Please design the support on which a floor robot's tank shelf rests. Each robot has six, three along each side frame, so we need 9,000 a year.

Take the frame's inner face as x = 0 and the shelf's underside as z = 0. The frame is 3 mm steel sheet, with a slot 20.2 mm long and 5.2 mm high just under z = 0. The shelf is 5 mm steel. Its edge stops 2 mm short of the frame, and it has a 6.5 mm hole 9 mm from the frame, centred on the slot. It must come off for service from above.

Shelf, tanks and water weigh about 1,140 N. Assume that only four supports bear and that a jolt doubles the load: 600 N each, possibly at the support's inner end. Spilt water is likely.

Six hundred newtons on a short bracket is a bending problem at the frame. A flat laser-cut tongue of S235 does it without a bend.

It reaches 22 mm inward and is 30 mm wide and 5 mm thick. At the frame it narrows to a 20 mm tab, and that is the section to check. With the load right at the tip, 600 × 22 / (20 × 5² / 6) gives 158 MPa there, two thirds of the yield strength.

A tab 20 mm wide and 3 mm long fills the frame's slot and ends flush with its outer face. It sets height and position, so the piece can be welded without a jig. Powder coating follows with the frame.

The shelf's screw goes into an M5 thread cut in the ledge itself, 9 mm from the frame. Five millimetres of thread is enough for a screw that only holds the shelf down, and it saves a nut nobody could reach. The two inner corners are rounded to 4 mm.

CAD program (OpenSCAD, mm):

```openscad
// Shelf ledge.

$fn = 96;

SHEET = 3;
TENON = 20;
FRAME_X = 213;  // outer face
INNER_X = FRAME_X - SHEET;
SHELF_T = 5;
SHELF_SCREW_X = INNER_X - 9;
LEDGE = [22, 30];
LEDGE_R = 4;
SCREW_D = 5;  // tapped, at the major diameter
eps = 0.1;

module outline() {
    hull() {
        for (s = [1, -1])
            translate([-LEDGE[0] + LEDGE_R, s * (LEDGE[1] / 2 - LEDGE_R)])
                circle(r = LEDGE_R);
        translate([-LEDGE_R, -LEDGE[1] / 2])
            square([LEDGE_R, LEDGE[1]]);
    }
    translate([-eps, -TENON / 2])
        square([SHEET + eps, TENON]);
}

module ledge() {
    translate([0, 0, -SHELF_T])
        linear_extrude(SHELF_T)
            difference() {
                outline();
                translate([SHELF_SCREW_X - INNER_X, 0])
                    circle(d = SCREW_D);
            }
}

ledge();
```
